- Closes the battery holder in a prosthetic forearm. The wearer works the switch and the charging plug through it; the workshop opens it to change the pack.
- Datum: the centre of the holder's opening, z = 0 at its face, y along the forearm.
- Opening: 26.8 x 72.8 mm. Four ribs inside end at z = -1.8.
- Each end wall is 1.6 mm thick and leans in by 1°. It has a window 11 mm wide whose upper edge lies at z = -9.
- Switch: collar 8.2 x 3.4 mm at (0, 28.8), up to z = -0.2, its knob standing higher.
- Lamp: 3 mm, at (-8.3, 28.8). Charging socket: 4.6 mm, at (8.3, 28.8).
- Battery: a lithium polymer pack, its top at z = -2.9 and its end at y = -28.8, with 7.6 mm free between that end and the wall. Its foam pad reaches z = -1.4 and pushes lightly outward.
- It must not open by itself, but a flat blade should lift it out.
- 400 a year.

With no room for screws beside the pack, the lid holds itself by two snap arms moulded on in ABS. The plate is 26.2 x 72.2 mm, 0.3 mm clear all round. At 1.8 mm thick it rests on the ribs flush with the holder's face and squeezes the battery pad by 0.4 mm, which stops rattling.

Each arm is 10 mm wide and 1.4 mm thick at its root. Its barb catches about 0.5 mm under the window's edge. Over 7.7 mm of length, that deflection strains the root by 1.5 × 1.4 × 0.5 / 7.7² = 1.8%, which ABS stands for occasional opening. The barbs slope on both faces, so a firm pull releases them.

For that pull there is a 1 mm ridge near one end with a blind 14 x 1.2 mm slot for the blade. At the other end one slot and two round holes clear switch, lamp and socket by 0.1 mm a side.

The blade's slot is blind because it lies 4 mm from the end of the lithium pack, and only the squeezed pad keeps the pack from sliding under it. Through an open slot, a blade pushed in too far could pierce the pack. So the slot ends at z = -0.8: that leaves 1 mm of plate under it, and 1.8 mm of depth in which a tilted blade still grips.

The part in FreeCAD (millimetres):

```python
"""Holder lid."""

import FreeCAD as App
import Part
from FreeCAD import Vector
from math import cos, radians, sin, tan

SLIM_CASE = (30, 76)  # tub
CASE_WALL = 1.6
LID_T = 1.8
CATCH_Z = -9
CATCH_W = 10
BARB = 0.5
SWITCH_BOARD = (24, 17, 1.6)
ROW_PITCH = 8.3
ROW_Y = 4.5


def oblong(width, length, radius, at=(0, 0), z=0):
    """A closed outline with round corners at height z."""
    corners = []
    for x, y, start in ((1, 1, 0), (-1, 1, 90), (-1, -1, 180), (1, -1, 270)):
        centre = Vector(at[0] + x * (width / 2 - radius), at[1] + y * (length / 2 - radius), z)
        corners.append([centre + Vector(cos(radians(a)), sin(radians(a)), 0) * radius
                        for a in (start, start + 45, start + 90)])
    edges = []
    for here, after in zip(corners, corners[1:] + corners[:1]):
        edges.append(Part.Arc(*here).toShape())
        edges.append(Part.LineSegment(here[2], after[0]).toShape())
    return Part.Wire(edges)


def block(width, length, radius, start, end, at=(0, 0)):
    return Part.Face(oblong(width, length, radius, at, start)).extrude(Vector(0, 0, end - start))


def drafted(width, length, radius, start, end, at, draft):
    """A block with round corners that narrows from start to end by the draft."""
    less = abs(end - start) * tan(radians(draft))
    return Part.makeLoft([oblong(width - 2 * k, length - 2 * k, max(radius - k, 0), at, z)
                          for z, k in ((start, 0), (end, less))], True, True)


def mouth(case):
    return case[0] - 2 * CASE_WALL, case[1] - 2 * CASE_WALL


def board_y(case):
    return mouth(case)[1] / 2 - 3.6 - SWITCH_BOARD[1] / 2


def lid_size(case):
    return tuple(size - 0.6 for size in mouth(case))


case = SLIM_CASE

width, length = lid_size(case)
end, row, catch = length / 2, board_y(case) + ROW_Y, CATCH_Z

lid = block(width, length, 1.2, -LID_T, 0)

added = []
for side in (-1, 1):
    points = [Vector(-CATCH_W / 2, side * y, z)
              for y, z in ((end - 1.4, -LID_T), (end, -LID_T), (end + 0.1, catch), (end + 0.15 + BARB, catch - 0.5),
                           (end + 0.15 + BARB, catch - 0.9), (end - 0.3, catch - 3), (end - 1.1, catch - 3))]
    arm = Part.Face(Part.makePolygon(points + points[:1]))
    added.append(arm.extrude(Vector(CATCH_W, 0, 0)))
added.append(drafted(min(27, width - 3), 3.4, 0.8, 0, 1, (0, 2.6 - end), 8))
lid = lid.multiFuse(added).removeSplitter()

lid = lid.cut(block(14, 1.2, 0.5, 1 - LID_T, 1, (0, 2.7 - end)))  # blind: 1 mm of plate keeps the blade off the battery
lid = lid.cut(block(8.4, 3.6, 0.5, -LID_T, 0, (0, row)))
for x, d in ((-ROW_PITCH, 3.2), (ROW_PITCH, 4.8)):
    lid = lid.cut(Part.makeCylinder(d / 2, LID_T, Vector(x, row, -LID_T)))

result = lid.removeSplitter()
Part.show(result)
```
